One hand lifts the whole pool robot by this part, full of water: 80 N upward at the middle. Heights are over the floor, x is aft of the robot's middle, y is sideways. The shell has two sockets centred at x 104, y ±82. Their floors are at 100 mm and measure 36.5 × 15 mm, and they widen upward by 2° a side. Each floor has a 4.6 mm hole at x 106, y ±83.5, reached from below. Between them the robot's top reaches 133 mm at x 94 and falls away aft; fingers need 20 mm above it. A water jet passes aft under the grip, and a flap above the jet opens to 156 mm at x 94 and 155 mm at x 102, over ±39 mm; don't touch it. Nothing may stand higher than 185 mm. It stays in sun and chlorinated water. We build 60,000 a year.

The flap sets the height. It rises to 156 mm under the bar's front edge, so I put the bar's underside there at 157.5 mm and its top at 167. From there the bar droops 7° toward the tail, a little less steeply than the open flap. Fingers get at least 24 mm under it.

It is an arch in black ASA, for the sun, moulded as a channel with 2.8 mm walls. A solid bar would sink and take long to cool. The channel opens toward the inside of the arch, so the outside is smooth and the core draws downward.

The bar is 25 mm wide and 9.5 mm deep, with a section modulus near 110 mm³. If the legs gave no help, 80 N over 160 mm would make 3,200 N mm and 29 N/mm²; ASA yields at about 45. Five ribs, 1.7 mm thick at their lower edge and 1.9 mm at the root, keep the channel's sides from spreading.

The feet, 36 × 14 mm, stand in the sockets, which take the sideways loads. In each foot an 8.6 mm boss takes one 4.2 mm screw from below. The outer edges are rounded to 4.5 mm for the hand.

The model, in CadQuery:

```python
"""Handle."""

import math
import cadquery as cq

WALL = 2.8
HANDLE_X, HANDLE_TOP_X = (86, 122), (95.5, 120.5)  # front and back, at the feet and on top
HANDLE_Z, HANDLE_FOOT, HANDLE_Y, HANDLE_R, HANDLE_DROOP = 167, 100, 89, 42, 7
HANDLE_LEG, HANDLE_BAR, HANDLE_GAP_R, HANDLE_EDGE = 14, 9.5, 29, 4.5
HANDLE_SCREWS = [(106, -83.5), (106, 83.5)]
PILOT_L = 3.3
BOSS_L = 8.6
LEAD_IN = 0.4


def post(d, z0, z1, draft=0.7):
    """A round boss or core pin: d across at z1, growing toward its root at z0."""
    root = d / 2 + abs(z1 - z0) * math.tan(math.radians(draft))
    return turned([(0, z0), (root, z0), (d / 2, z1), (0, z1)])


def pilot(d, z0, z1):
    """A cored hole from its mouth at z0 to z1, d across at half its depth, with a lead-in."""
    lean, inward = abs(z1 - z0) / 2 * math.tan(math.radians(0.55)), math.copysign(LEAD_IN, z1 - z0)
    return turned([(0, z0), (d / 2 + lean + LEAD_IN, z0), (d / 2 + lean, z0 + inward), (d / 2 - lean, z1), (0, z1)])


def across(points, half):
    """A side profile (x, z) drawn out to +-half."""
    return cq.Workplane("XZ").polyline(points).close().extrude(half, both=True)


def turned(points):
    """A solid of revolution about z through (radius, z) points."""
    return cq.Workplane("XZ").polyline(points).close().revolve(360, (0, 0), (0, 1))


def arch(half, top, radius):
    """An arch across the robot whose crown droops toward the tail."""
    droop = math.tan(math.radians(HANDLE_DROOP))
    x, crown = HANDLE_TOP_X[0] - 20, top + 20 * droop
    points = [(-half - 1, HANDLE_FOOT - 30), (half + 1, HANDLE_FOOT - 30), (half - 2.3, crown), (2.3 - half, crown)]
    section = cq.Face.makeFromWires(cq.Wire.makePolygon([cq.Vector(x, y, z) for y, z in points], close=True))
    section = section.fillet2D(radius, cq.Workplane(obj=section).vertices(">Z").vals())
    return cq.Workplane(obj=cq.Solid.extrudeLinear(section, cq.Vector(1, 0, -droop).normalized() * 70))


def handle_form(depth):
    low, top = HANDLE_FOOT - bool(depth), HANDLE_Z + 1
    side = [(HANDLE_X[0] + depth, low), (HANDLE_X[1] - depth, low), (HANDLE_TOP_X[1] - depth, top), (HANDLE_TOP_X[0] + depth, top)]
    return (
        arch(HANDLE_Y - depth, HANDLE_Z - depth, HANDLE_R - depth)
        .intersect(across(side, 100))
        .edges()
        .filter(lambda e: e.Center().z > low + 1 and e.BoundingBox().xlen < 10)
        .fillet(HANDLE_EDGE - depth)
    )


def handle_gap():
    return arch(HANDLE_Y - HANDLE_LEG, HANDLE_Z - HANDLE_BAR, HANDLE_GAP_R)


# the channel, with its ribs and screw bosses
ribs = (
    cq.Workplane("XY", origin=(sum(HANDLE_X) / 2, 0, HANDLE_FOOT + 45))
    .rarray(1, 24, 1, 5)
    .rect(40, 1.5)
    .extrude(HANDLE_Z - HANDLE_FOOT - 45, taper=-0.6)
)
boss = post(BOSS_L, HANDLE_Z, HANDLE_FOOT, 0.55).cut(pilot(PILOT_L - 0.1, HANDLE_FOOT, HANDLE_FOOT + 38))
channel = handle_form(WALL).cut(ribs)
for x, y in HANDLE_SCREWS:
    channel = channel.cut(boss.translate((x, y, 0)))

handle = handle_form(0).cut(channel).cut(handle_gap())

result = handle
```
